- Lid on the bearing housing of a drone's turning camera neck; it holds down the spring washer that preloads the bearings.
- The housing's top is flat, 45 mm across, with a 32 mm bore and four M3 threads, 5 mm deep, on a 19.25 mm radius.
- Four 5 mm pillars stand on the lid. Their M3 studs, 6 mm long, pass through it into those threads.
- The washer lies in the bore, 31.6 outside and 26.4 inside, and pushes up with 50 N on three crests.
- A nut 28 mm across turns on the axis; its flange begins 1.6 mm above the housing.
- 120 a year, outdoors, in dust.

The lid is a flat ring with no fits, so routing it from phenolic laminate is cheaper than turning a metal one.

The centre hole has two neighbours. It must clear the 28 mm nut and still cover the washer, which is 31.6 across. At 29 mm the nut has 0.5 mm all round, and the lid overlaps the washer by 1.3 mm. The 50 N lifts the lid between its four pillars. Each of the washer's three crests gives 16.7 N, and one may press midway in a span of 27 mm. At the pillars the screw holes leave 5.3 mm of the ring's 8.5 mm width, a section modulus of 3.5 mm³. The bending stress there is about 16.7 x 27 / 8 / 3.5 = 16 MPa, which is little for a laminate that bears some 100 MPa.

The studs set the thickness. Through 2 mm of lid, 4 mm of each stud is left, which fits the 5 mm threads without touching bottom.

I make the lid 46 across, half a millimetre proud of the housing all round. That leaves 2.1 mm of laminate outside the 3.2 mm screw holes.

The model, in CadQuery:

```python
"""Neck plate."""

import cadquery as cq

THICK = 2
CLEAR = {2.5: 2.7, 3: 3.2}  # clearance holes
NECK_D = 45
NECK_BOLT_R = 19.25
NECK_BOLT_ANGLE = -105
RING_BORE = 29

result = (
    cq.Workplane("XY")
    .circle(NECK_D / 2 + 0.5)
    .circle(RING_BORE / 2)
    .polarArray(NECK_BOLT_R, NECK_BOLT_ANGLE, 360, 4)
    .circle(CLEAR[3] / 2)
    .extrude(THICK)
)
```
